- The outer part of a pool robot's rear wheel: it carries the outer half of a rubber track and turns with the wheel.
- All positions count outward from the end face of the wheel's hub.
- Wheel: a round spigot, 47.8 mm in radius, reaches 4.6 mm out. It is a ring about 2 mm thick; between it and the hub, which is 14.6 mm across, the wheel has only ribs, which end 3 mm inboard. The wheel's own track seat ends 8 mm inboard.
- Track: inner radius 52 mm, outer edge at 15 mm. Its lugs, 3.5 mm high, need a groove 6 mm wide next to the wheel's seat.
- Axle: 9.9 mm across with one flat 3.5 mm from its axis, ending at 6.2 mm with an M5 thread. A 15 mm washer and a screw head 3.7 mm high go on it and must not stand proud of the wheel.
- Load: about 130 N of track pull.
- Runs wet, with sand. 60,000 a year.

Half the track's pull, 130 N, comes on a rim that must stay round and run wet, so the cap is moulded in acetal with a rim 3.8 mm thick. The rim starts 2 mm inboard of the hub face. That leaves exactly the 6 mm groove for the lugs.

Inside, the rim slips over the wheel's spigot with 0.4 mm to spare; the close bore on the axle centres it. A flat in the bore makes cap and wheel turn as one, so the two halves of the track can't creep apart.

The washer sits in a recess about 20 mm across. The recess floor is at 6 mm and the axle ends at 6.2, so the screw clamps steel on steel and the plastic can't creep under it. The face, at 16 mm, stands well beyond the screw's head.

The face is a domed skin of about 2.5 mm, with inside corners rounded by 1.25 mm. A small post beside the hub takes the gate, so its mark stays out of sight.

The model, in build123d:

```python
"""Rear wheel cap. z runs outward along the axle from the robot's middle; the end face of the wheel's hub lies at z = 130."""

import math
from build123d import *

WALL = 2.5  # nominal, of the cap
DRAFT = 1
ROUND = WALL / 2  # in the corners where walls meet
REAR_Z = 58
TRACK_X = 125  # middle of a track
TRACK_T = 6
REAR_RIM = REAR_Z - TRACK_T
GROOVE_W = 6  # between wheel and cap
GROOVE_DEPTH = 3.8
WHEEL_FACE = 146
HUB_X = (117, 130)
RECESS_D = 21
RECESS_X = 136
GATE_POST = (11, 3)  # inside each cap, where the gate's stub touches nothing: radius, diameter
AXLE_D = 10
AXLE_FLAT = 8.5
AXLE_END = RECESS_X + 0.2  # the washer is clamped on the steel, not on the cap
JOURNAL_PLAY = 0.1  # comes off the shaft
FIT = 0.1  # play of a moulded or sintered bore on its shaft


def polygon(points):
    """A polygon; a third number rounds that corner."""
    with BuildSketch() as outline:
        with BuildLine():
            Polyline(*((x, y) for x, y, *_ in points), close=True)
        make_face()
        for x, y, *radius in points:
            if any(radius):
                fillet(outline.vertices().sort_by_distance((x, y))[0], *radius)
    return outline.sketch


def turned(points, at=Plane.XY):
    """An outline of radius and height, revolved about the plane's normal."""
    with BuildPart() as body:
        revolve(Plane(at.origin, at.x_dir, -at.y_dir) * polygon(points), Axis(at.origin, at.z_dir))
    return body.part


def lean(height, degrees=DRAFT):
    return height * math.tan(math.radians(degrees))


def post(at, way, diameter, length, draft=DRAFT):
    """A round boss or hole that narrows by its draft from a point along a direction."""
    return turned([(0, 0), (diameter / 2, 0), (diameter / 2 - lean(length, draft), length), (0, length)], Plane(at, z_dir=way))


UP = (0, 0, 1)


def flatted(diameter, flat, start, end, draft=0, flats=1):
    """A round along z with a flat toward +x, one on each side, or none."""
    with BuildPart() as body:
        with BuildSketch(Plane.XY.offset(start)):
            Circle(diameter / 2)
            if flats:
                with PolarLocations(flat, flats):
                    Rectangle(diameter, diameter, mode=Mode.SUBTRACT)
        extrude(amount=end - start, taper=draft)
    return body.part


def axle_bore(flats):
    """The bore for the axle, with as many flats as the axle has: here one."""
    return flatted(AXLE_D - JOURNAL_PLAY + FIT, AXLE_FLAT + FIT / 2, HUB_X[0] - 1, AXLE_END + 1, flats=flats)


radius = REAR_RIM
flats = 1

edge, groove, bore = TRACK_X + GROOVE_W / 2, radius - GROOVE_DEPTH, RECESS_D / 2
with BuildPart() as cap:
    with BuildSketch(Plane.XZ) as section:
        with BuildLine():
            Polyline((radius - 2.5, WHEEL_FACE - 2.6), (radius - 2.5, WHEEL_FACE - 1.6), (radius - 0.9, WHEEL_FACE - 1.6), (radius - 0.2, WHEEL_FACE - 2.6),
                     (radius, edge + 1), (radius - 0.8, edge), (groove + 0.4, edge), (groove + 0.05, edge + 0.6), (groove - 0.1, WHEEL_FACE - 4.6))
            ThreePointArc((groove - 0.1, WHEEL_FACE - 4.6), (28, WHEEL_FACE - 2.9), (bore + WALL, WHEEL_FACE - 3.4))
            Polyline((bore + WALL, WHEEL_FACE - 3.4), (bore + WALL - 0.3, RECESS_X - WALL), (AXLE_D / 2 + 3, RECESS_X - WALL), (AXLE_D / 2 + 2.8, HUB_X[1]), (0, HUB_X[1]), (0, RECESS_X), (bore - 0.6, RECESS_X), (bore - 0.3, WHEEL_FACE - 2), (bore + 1, WHEEL_FACE - 0.6), (19, WHEEL_FACE))
            ThreePointArc((19, WHEEL_FACE), (33, WHEEL_FACE - 0.7), (radius - 3.5, WHEEL_FACE - 2.2))
            Line((radius - 3.5, WHEEL_FACE - 2.2), (radius - 2.5, WHEEL_FACE - 2.6))
        make_face()
        inside = [(groove, WHEEL_FACE - 4.6), (bore + WALL, WHEEL_FACE - 3.4), (AXLE_D / 2 + 3, RECESS_X - WALL), (bore - 0.6, RECESS_X)]
        fillet([section.vertices().sort_by_distance(at)[0] for at in inside], ROUND)
    revolve(axis=Axis.Z)
    add(post((GATE_POST[0], 0, edge), UP, GATE_POST[1], RECESS_X - WALL - edge, -DRAFT))
    add(axle_bore(flats), mode=Mode.SUBTRACT)

result = cap.part
```
